At the tip of a jib, a rope pulley turns on two 6002 ball bearings, and this pin carries them across the inside of the arm.

The arm is a hollow section, 80 mm wide outside but up to 0.8 mm off that size, with 4 mm walls. A 15 mm hole is reamed in line through both. The bearings, 15 mm bore and 9 mm wide, sit in the middle with 2 mm between them. Loose spacers with a 15.2 mm bore fill the rest.

The rope, at 980 N, arrives level and leaves straight down, so the pin takes 1,390 N. It must not turn in the thin walls, which would wear. It has to come out to one side with hand tools, on site. Expect dust and oil. One per machine, 200 machines a year.

Bending sets the strength. Each bearing passes on 693 N, 32.5 mm from the wall that supports it: 693 × 32.5 ÷ 329 mm³ = 68 MPa. Blackened C45 bar carries that easily, and a lathe makes the whole shape.

To keep the pin still, the first 3.5 mm under the head are 15.05 mm across and press into one wall. The rest is 14.97 mm, so it slides through the bearings and the far wall, and only the short neck has to be driven out.

A head, 20 mm across and 3 mm thick, stops it on one side. On the other, a 14.3 mm groove takes a standard circlip. The groove starts 81.2 mm from the head, which leaves 0.4 mm even on the widest section.

The part in FreeCAD (millimetres):

```python
"""Tip pin."""

import math
import FreeCAD as App
import Part
from FreeCAD import Vector

CENTRE_HOLE = 2.5  # depth of the 60 degree centres that the lathe leaves
LEAD_IN = 1
OUTER_W = 80
BALL_BORE = 15  # bearing 6002
PIN_PLAY, PIN_HEAD_D, PIN_HEAD_T, PIN_END = 0.03, 20, 3, 4
PIN_NECK_L, PIN_PRESS = 3.5, 0.05  # pressed into the first wall, so that the pin stands still
CLIP_GROOVE = 14.3
CLIP_SLOT = 1.1
TUBE_PLAY = 1.2


def centre_hole(place, depth):
    return Part.makeCone(0, depth * math.tan(math.radians(30)), depth, place - Vector(0, 0, depth))


def pin_section(grip):
    r, head, groove, end = (BALL_BORE - PIN_PLAY) / 2, PIN_HEAD_D / 2, CLIP_GROOVE / 2, grip + PIN_END
    neck = (BALL_BORE + PIN_PRESS) / 2
    return [(0, -PIN_HEAD_T), (head - 0.5, -PIN_HEAD_T), (head, 0.5 - PIN_HEAD_T), (head, 0), (neck, 0), (neck, PIN_NECK_L), (r, PIN_NECK_L + 0.5),
            (r, grip), (groove, grip), (groove, grip + CLIP_SLOT), (r, grip + CLIP_SLOT), (r, end - LEAD_IN), (r - LEAD_IN, end), (0, end)]


grip = OUTER_W + TUBE_PLAY

points = [Vector(x, 0, z) for x, z in pin_section(grip)]
section = Part.Face(Part.makePolygon(points + points[:1]))
pin = section.revolve(Vector(0, 0, 0), Vector(0, 0, 1), 360)
pin = pin.cut(centre_hole(Vector(0, 0, grip + PIN_END), CENTRE_HOLE))

result = pin
Part.show(result)
```
